Under the middle of a ceiling-hung robot base hangs a plate with a cable outlet and push buttons, 250 mm below the base's flat underside. What we need is the hollow body between the two. It carries the plate and leads seven cables, up to 6.5 mm thick, from a 72 mm hole in the base to a 72 mm recess in the plate. Three M5 screws come from each end, on a radius of 47 mm at 60, 180 and 300 degrees, and reach 14 mm into the body. The plate is 124 mm across, and the body should stay within that. A tug on the outlet's cable, about 110 mm below the body, may reach 100 N sideways. Dust and splashes must stay out. 200 a year.

The section is the same from end to end, so I extrude it in 6063-T6, saw it to 250 mm and tap it. The screw ports come with the profile and need no drilling through 250 mm. A rolled sheet tube would need flanges welded on.

The tube is 108 mm across with a 5 mm wall, and the 98 mm bore passes the cables easily. Three ribs of 5.5 mm radius grow inward round the ports. They are tapped M5, 16 mm deep, at both ends, so the screws' 14 mm don't reach the bottom. Bare sawn ends wouldn't keep splashes out, so both end faces are coated with liquid flange sealant before the body is screwed to base and plate.

24 flutes, 2 mm deep, run down the outside and leave 3 mm of wall. Each port lies between two of them, where the wall is full. The tug bends the body with about 36 Nm at its top, roughly 1 N/mm2, so strength decides nothing here. The body is anodised black, with the threads masked.

CAD program (build123d, mm):

```python
"""Trunk. z = 0 is the end on the plate; the end at z = 250 bears on the base's underside."""

from functools import cache
from math import cos, hypot, radians, sin, tan
from build123d import *

TRUNK_L = 250
SHELL_R = 54
SHELL_BORE = 49
FLUTES = 24
FLUTE_R = 3.5
PORT_R = 47
PORT_ANGLES = (60, 180, 300)
G18, G12, G34 = 9.728, 20.955, 26.441                                     # ISO 228 pipe threads
CORE = {3: 2.5, 4: 3.3, 5: 4.2, 6: 5, 8: 6.8, 10: 8.5, 12: 10.5, 16: 14, 20: 18.5, G18: 8.8, G12: 19, G34: 24.5}
TAP_DEPTH = {"board": 8, "earth": 11, "lid": 10, "cover": 10, "stop": 28, "port": 16, "stud": 18, "flange": 15, "shaft": 20, "barb": 18,
             "cup": 17, "switch": 11, "cheek": 10, "clip": 9, "bar": 14, "cable arm": 11}
DRILL_POINT = 140


def polar(r, angle):
    return r * cos(radians(angle)), r * sin(radians(angle))


def ring_of(pcd, count, start=0):
    return [polar(pcd / 2, start + 360 * k / count) for k in range(count)]


PORTS = [polar(PORT_R, a) for a in PORT_ANGLES]


def half_section(*points):
    """The half section (r, z) of a round piece."""
    with BuildSketch(Plane.XZ) as section:
        Polygon(*points, align=None)
    return section.sketch


def facing(point, normal):
    return Plane(point, z_dir=normal)


def spots(z, points, way=1):
    """Mouths of holes at height z, in a face that looks up (1) or down (-1)."""
    return [facing((x, y, z), (0, 0, way)) for x, y in points]


def bore(mouths, d, depth, lead=0, point=False):
    """Holes into the piece being built, with a lead-in chamfer and a drill's point if asked for."""
    r, tip = d / 2, point * d / 2 / tan(radians(DRILL_POINT / 2))
    mouth = [(r + lead, 0), (r, -lead)] if lead else [(r, 0)]
    tool = Solid.revolve(half_section((0, 0), *mouth, (r, -depth), (0, -depth - tip)).face(), 360, Axis.Z)
    add([m.location * tool for m in mouths], mode=Mode.SUBTRACT)


@cache
def shell_section():
    """The fluted section of the extrusion, with three screw ports."""
    with BuildSketch() as room:
        Circle(SHELL_BORE)
        with Locations(*PORTS):
            Circle(5.5, mode=Mode.SUBTRACT)
        fillet(room.vertices().filter_by(lambda v: abs(hypot(v.X, v.Y) - SHELL_BORE) < 0.01 and abs(v.Y) > 1), 1.5)
    with BuildSketch() as section:
        Circle(SHELL_R)
        with Locations(*ring_of(2 * SHELL_R + 3, FLUTES, 180 / FLUTES)):
            Circle(FLUTE_R, mode=Mode.SUBTRACT)
        add(room.sketch, mode=Mode.SUBTRACT)
        with Locations(*PORTS):
            Circle(CORE[5] / 2, mode=Mode.SUBTRACT)
    return section.sketch


length = TRUNK_L

with BuildPart() as tube:
    extrude(shell_section(), length)
    bore(spots(length, PORTS) + spots(0, PORTS, -1), 5, TAP_DEPTH["port"])

result = tube.part
```
